- Top plate of a telescopic fork. It slides under a tote on a shelf, lifts it and carries it away.
- The shelf's two ledges are 250 mm apart, and the plate passes between them.
- Datum: the plate's middle, y in the direction of reach. The tote is 480 mm long, weighs 30 kg and stands centred at y 40, on two rubber strips of 36 x 520 mm at x -97 and 97.
- Below: four rail blocks at x -55 and 55, y -144 and -236, each with four M3 threads, 4 mm deep, at 25 x 25 mm.
- Also below: a belt clamp, with M4 screws at x 83.5 and 109.5, y -210, and a stop block, with M3 threads at x -9 and 9, y -195.
- Nothing may stand above the top face except the strips.
- The plate's own sag at its tip: 1 mm at most.
- 100 a year.

All four blocks sit at the rear, so the plate reaches out as a cantilever and sag decides its thickness. The tote's 294 N acts 184 mm beyond the front blocks. In 15 mm aluminium, 240 mm wide, the tip drops about 0.5 mm, with the bending between the blocks; 10 mm plate would drop about 1.8 mm. Stress is only 6 MPa. Aluminium keeps the moving mass at about 5 kg.

The width of 240 mm leaves 5 mm to each ledge and still backs the rubber strips fully. The length of 540 mm holds the strips with 10 mm to spare at each end, and 12 mm corners help the plate find the gap.

To keep the top clear, the blocks and the stop hang on countersunk M3 screws, 18 in all. Those of the blocks are 18 mm long and enter the threads by 3 of their 4 mm. The belt clamp is screwed from below into two M4 threads in the plate. It is laser-cut, countersunk and tapped, and left bare.

The part in build123d (millimetres):

```python
"""Deck: x and y run from the plate's middle, but z from the underside of the fork's base, so the plate lies from z 91.5 to 106.5."""

import math
from build123d import *

CARRIAGE_Z = 1288
TURN_Y = -325
RING_H = 30
PLATE_T = 10
STAGE_HALF = 270
STROKE = 410
DECK_HALF = 120
DECK_T = 15
BED_X = 55
BED = 40
BED_SKIM = 0.5
MINI_H = 16
MINI_HOLES = 12.5
BED_BLOCK_Y, DECK_BLOCK_Y = (174, 266), (-144, -236)
MIDDLE_Z = PLATE_T + BED - BED_SKIM + MINI_H
MIDDLE_MID, MIDDLE_TOP = MIDDLE_Z + PLATE_T / 2, MIDDLE_Z + PLATE_T
DECK_Z = MIDDLE_TOP + MINI_H
BELT_X = 96.5
BELT_PLAY = 0.5
PULLEY_R = 11.4
ECCENTRIC = 1
BELT_Z = MIDDLE_MID - ECCENTRIC
CLAMP_Y = 210
CLAMP_HOLES = 13
CLAMP_T = 5
UPPER_RUN_Z, LOWER_RUN_Z = BELT_Z + PULLEY_R, BELT_Z - PULLEY_R - 2 * BELT_PLAY
STOP_POST_Y = 215
DECK_STOP_Y = STOP_POST_Y - STROKE
THREAD = {3: (0.5, 3.4), 4: (0.7, 4.5), 5: (0.8, 5.5), 6: (1, 6.6), 8: (1.25, 9), 10: (1.5, 11)}
UP = (0, 0, 1)
DOWN = (0, 0, -1)
AFT = (0, 1, 0)
SIDES = (-1, 1)
HERE = Location()
CUT = Mode.SUBTRACT


def facing(point, way, x=None):
    """A place at point whose z points that way."""
    return Location(Plane(point, x_dir=x, z_dir=way))


def corners(u, v):
    return [(a * u, b * v) for a in SIDES for b in SIDES]


CARRIAGE = Pos(0, 0, CARRIAGE_Z)
FORK = CARRIAGE * Pos(0, TURN_Y, RING_H)
MINI_BLOCK_AT = [FORK * facing((s * BED_X, y, z), way, AFT) for row, z, way in ((BED_BLOCK_Y, MIDDLE_Z, DOWN), (DECK_BLOCK_Y, MIDDLE_TOP, UP)) for s in SIDES
    for y in row]
CLAMP_AT = [FORK * Pos(BELT_X, CLAMP_Y, LOWER_RUN_Z), FORK * Pos(BELT_X, -CLAMP_Y, UPPER_RUN_Z) * Rot(0, 180, 0)]
DECK_STOP_AT = FORK * Pos(0, DECK_STOP_Y, DECK_Z)


class Screws:
    """Like screws: where their heads bear and which way they point, at each of the places "on" (or on both sides, if paired)."""

    sets = []

    def __init__(self, kind, points, way, on=(HERE,), paired=False, body="base"):
        flips = SIDES if paired else (1,)
        self.enlist(kind, [[place * facing((s * x, y, z), (-s * way[0], -way[1], -way[2])) for x, y, z in points] for place in on for s in flips], body)

    def enlist(self, kind, rows, body):
        self.kind, self.rows = kind, rows
        self.size, self.length = (int(n) for n in kind.split(" M")[1].split("x"))
        self.spots = [spot for row in rows for spot in row]
        first = 1 + sum(len(other.spots) for other in self.sets if other.kind == kind)
        self.names = [[f"{kind}-{first + r * len(row) + k}" for k in range(len(row))] for r, row in enumerate(rows)]
        self.bodies = [body] * len(rows) if isinstance(body, str) else body
        self.sets.append(self)

    def seen_from(self, place):
        return [place.inverse() * spot for spot in self.spots]


def at_level(points, z):
    return [(x, y, z) for x, y in points]


DECK_BLOCK_SCREWS = Screws("Countersunk screw M3x18", at_level(corners(MINI_HOLES, MINI_HOLES), MINI_H + DECK_T), DOWN, MINI_BLOCK_AT[4:], body="deck")
DECK_CLAMP_SCREWS = Screws("Button screw M4x25", [(s * CLAMP_HOLES, 0, CLAMP_T) for s in SIDES], DOWN, CLAMP_AT[1:], body="deck")
DECK_STOP_SCREWS = Screws("Countersunk screw M3x20", [(s * 9, 0, DECK_T) for s in SIDES], DOWN, [DECK_STOP_AT], body="deck")


def level(z):
    return Plane.XY.offset(z)


def rounding(before, corner, after, radius):
    """Start, middle and end of the arc that rounds a corner."""
    u, v = (before - corner).normalized(), (after - corner).normalized()
    half = math.radians(u.get_angle(v)) / 2
    return [corner + u * (radius / math.tan(half)), corner + (u + v).normalized() * (radius / math.sin(half) - radius), corner + v * (radius / math.tan(half))]


def outline(plane, points):
    """A sketch through points (u, v); (u, v, radius) rounds that corner."""
    flat = [Vector(p[0], p[1]) for p in points]
    runs = [rounding(flat[k - 1], flat[k], flat[(k + 1) % len(flat)], p[2]) if len(p) > 2 else [flat[k]] for k, p in enumerate(points)]
    with BuildSketch(plane) as sketch:
        with BuildLine():
            for run, following in zip(runs, runs[1:] + runs[:1]):
                if len(run) > 1:
                    ThreePointArc(*run)
                if (following[0] - run[-1]).length > 1e-6:
                    Line(run[-1], following[0])
        make_face()
    return sketch.sketch


def plate(plane, points, thickness, mode=Mode.ADD):
    extrude(outline(plane, points), amount=thickness, dir=plane.z_dir, mode=mode)


def oblong(u0, u1, v0, v1, radius=None):
    return [(u, v, radius) if radius else (u, v) for u, v in ((u0, v0), (u1, v0), (u1, v1), (u0, v1))]


def boss(d, z0, z1, places=(HERE,), mode=Mode.ADD):
    with Locations(*[place * Pos(0, 0, (z0 + z1) / 2) for place in places]):
        Cylinder(d / 2, abs(z1 - z0), mode=mode)


def bore(d, z0, z1, places=(HERE,)):
    boss(d, z0, z1, places, CUT)


def tapped_holes(*sets, at=HERE, past=6):
    """Tapped right through."""
    for screws in sets:
        bore(screws.size, -screws.length - past, 1, screws.seen_from(at))


with BuildPart() as deck:
    plate(level(DECK_Z), oblong(-DECK_HALF, DECK_HALF, -STAGE_HALF, STAGE_HALF, 12), DECK_T)
    with Locations(*DECK_BLOCK_SCREWS.seen_from(FORK), *DECK_STOP_SCREWS.seen_from(FORK)):
        CounterSinkHole(THREAD[3][1] / 2, 3.4, DECK_T, 90)
    tapped_holes(DECK_CLAMP_SCREWS, at=FORK)

result = deck.part
```
